On a robotic mower the shell floats on four sliding posts, and this part closes the seat of one of them, keeps the slider down and ends its travel. The seat is a square wall, 72 mm inside and 77 mm outside, its corners rounded to 18 mm radius inside, with four bosses for 3.5 mm screws level with its top; from the post's rest position they lie 29 mm to each side and 29 mm forward, and 32 mm to each side and 25 mm back. The post is 14 mm across and must move 10 mm back and 5 mm forward and sideways, its slider reaches 15 mm from the centre just below the seat's top, the shell passes 15 mm above that top, a hard bump leaves 0.3 J for each post to strike with, lifting pulls up with 70 N, and 6,000 a year are wanted.

This can be a flat plate, and I mould it in PA6-GF30, which is tough enough to be struck on an edge and stiff at 2.5 mm. It is 76.8 mm square with rounded corners, so it covers the seat's wall.

The opening sets the travel. For a 14 mm post it is 24 mm wide and 29 mm long, reaching 12 mm forward and 17 mm back from the rest position. That leaves 5 mm forward and to each side, and 10 mm back. Corners of 11 mm radius make its ends nearly round, so the post meets a curve instead of a sharp corner. At rest the plate covers the slider's reach by 3 mm in front and at both sides, which holds it down when the shell is lifted; at the back the long travel leaves hardly any cover.

The four 3.9 mm holes follow the bosses. Because the rear pair stands wider, the cap can't be screwed on back to front, which would swap the long travel and the short one. Whether the edge survives repeated 0.3 J blows is to be tested.

The model, in build123d:

```python
"""Bump cap. The post's slot is longer toward the tail."""

import math
from build123d import *

DRAFT = 1
THIN = 2.5
FLOAT, BUMP_STROKE = 5, 10  # the shell gives forward and sideways, and backward
SEAT_HALF = 36
SEAT_R = 18
POST_D = 14


def tan(angle):
    return math.tan(math.radians(angle))


def both(points):
    """Each point on the left and on the right of the middle plane."""
    return [(s * p[0], *p[1:]) for p in points for s in (1, -1)]


def outline(points, at=Plane.XY, grow=0.0):
    """A face from corners (u, v) or (u, v, radius), moved outward by grow."""
    spots = [Vector(*p[:2]) for p in points]
    hand = math.copysign(1, sum(a.cross(b).Z for a, b in zip(spots, spots[1:] + spots[:1])))
    corners = []
    for k, p in enumerate(points):
        a, b = (spots[k] - spots[k - 1]).normalized(), (spots[(k + 1) % len(spots)] - spots[k]).normalized()
        turn = math.atan2(a.cross(b).Z, a.dot(b))
        tip = spots[k] + Vector(a.Y + b.Y, -a.X - b.X) * (hand * grow / (1 + a.dot(b)))
        r = max(p[2] + grow * hand * math.copysign(1, turn), 0.3) if len(p) > 2 else 0
        reach = r * abs(math.tan(turn / 2))
        corners.append((tip - a * reach, tip + (b - a).normalized() * (r / math.cos(turn / 2) - r), tip + b * reach) if r else (tip,))
    edges = []
    for this, following in zip(corners, corners[1:] + corners[:1]):
        edges += [Edge.make_three_point_arc(*this)] if len(this) > 1 else []
        edges += [Edge.make_line(this[-1], following[0])] if (this[-1] - following[0]).length > 1e-6 else []
    return at * Face(Wire(edges))


def drafted(points, start, end, grow=0.0, draft=DRAFT, at=Plane.XY):
    """A prism between two offsets of a plane, which narrows from start to end."""
    wires = [outline(points, at.offset(h), grow - abs(h - start) * tan(draft)).outer_wire() for h in (start, end)]
    return Solid.make_loft(wires, ruled=True) if draft else Solid.extrude(Face(wires[0]), at.z_dir * (end - start))


def oblong(xs, ys, r=None):
    return [(x, y, r) if r else (x, y) for x, y in ((xs[0], ys[0]), (xs[1], ys[0]), (xs[1], ys[1]), (xs[0], ys[1]))]


def seat_outline(half, r):
    return oblong((-half, half), (-half, half), r)


SEAT_SCREWS = both([(29, -29), (32, 25)])  # the rear pair stands wider, so that a cap fits one way only

r = POST_D / 2 + FLOAT
with BuildPart() as cap:
    add(drafted(seat_outline(SEAT_HALF + 2.4, SEAT_R + 2.4), 0, THIN))
    add(drafted(oblong((-r, r), (-r, POST_D / 2 + BUMP_STROKE), r - 1), 0, THIN, draft=-DRAFT), mode=Mode.SUBTRACT)
    with Locations([(x, y, THIN) for x, y in SEAT_SCREWS]):
        Hole(1.95)

result = cap.part
```
